- Movable rear edge of a drone's sloping tail panel; it steers in pitch and yaw.
- Datum: hinge line, on the panel's outer skin.
- It swings 20 degrees each way on a flexible tape hinge.
- The opening in the panel is 382 mm long; the trailing edge lies 42 mm behind the hinge. The panel is 9.1 mm thick at the hinge and 1.3 mm at the trailing edge.
- Two end closures, each 0.8 mm thick, have to fit in the length as well, with 1 mm free at each end.
- A lever is bonded to the inner face, 6 to 24 mm behind the hinge.
- Hinge moment up to 0.09 N m at 21 m/s.
- Full sun, up to 3,000 m.
- Two per aircraft, 400 a year.

The section is the same from end to end, so I extrude it in ASA and saw it to length. A solid bar would be heavy behind the hinge, where weight invites flutter, and a surface built from sheets would need a jig.

The profile is a hollow wedge with 0.8 mm walls. It closes to solid plastic toward the 1.3 mm trailing edge. A closed section is stiff in twist, which matters because one lever drives the whole length.

The front face leans back 22 degrees from the hinge line. With 20 degrees of travel toward the inner side, its lower corner therefore never runs into the fixed panel. The nose stands 0.3 mm behind the hinge line.

I saw the body to 378.4 mm. With its two end closures it is 380 mm, which leaves the 1 mm at each end of the opening.

The part in FreeCAD (millimetres):

```python
"""Ruddervator."""

import math
import FreeCAD as App
import Part
from FreeCAD import Vector

FLAP_CHORD = 42
FLAP_BEVEL = 22
FLAP_WALL = 0.8
TAIL = [(-2.2, 0, 2.2), (6, 4.9, 25), (28, 8.3, 110), (96, 6.6, 100), (160, 0.65, 0)]  # half section: behind the nose, height, corner radius
RUDDER_LENGTH = 380


class Flap:
    """An aileron or a ruddervator on the left side."""

    def __init__(self, length, top, bottom):
        self.length, self.top, self.bottom = length, top, bottom  # top, bottom: height at the edge, slope
        self.depth = top[0] + bottom[0] + (top[1] + bottom[1]) * FLAP_CHORD


_rear = (TAIL[-1][1], (TAIL[3][1] - TAIL[4][1]) / (TAIL[4][0] - TAIL[3][0]))
RUDDER = Flap(RUDDER_LENGTH, _rear, _rear)
NOSE_WAY = Vector(0, math.sin(math.radians(FLAP_BEVEL)), -math.cos(math.radians(FLAP_BEVEL)))


def polygon_face(points):
    return Part.Face(Part.makePolygon(points + [points[0]]))


def flap_corners(flap):
    """Nose, trailing edge above and below, chin."""
    nose = Vector(0, 1, -flap.top[1]) * 0.3
    end = Vector(0, 1, -flap.top[1]) * FLAP_CHORD
    down = (flap.depth + nose.z - flap.bottom[1] * nose.y) / (flap.bottom[1] * NOSE_WAY.y - NOSE_WAY.z)
    return [nose, end, end - Vector(0, 0, flap.top[0] + flap.bottom[0]), nose + NOSE_WAY * down]


def flap_hollow(flap):
    nose, end, _, chin = flap_corners(flap)
    apex = end + Vector(0, 1, -flap.top[1]) * ((flap.top[0] + flap.bottom[0]) / (flap.top[1] + flap.bottom[1]))
    return polygon_face([nose, chin, apex]).makeOffset2D(-FLAP_WALL)


flap = RUDDER

half = flap.length / 2 - FLAP_WALL
along = Vector(2 * half, 0, 0)
body = polygon_face(flap_corners(flap)[::-1]).extrude(along)
body = body.cut(flap_hollow(flap).extrude(along))

result = body.translated(Vector(-half, 0, 0))
Part.show(result)
```
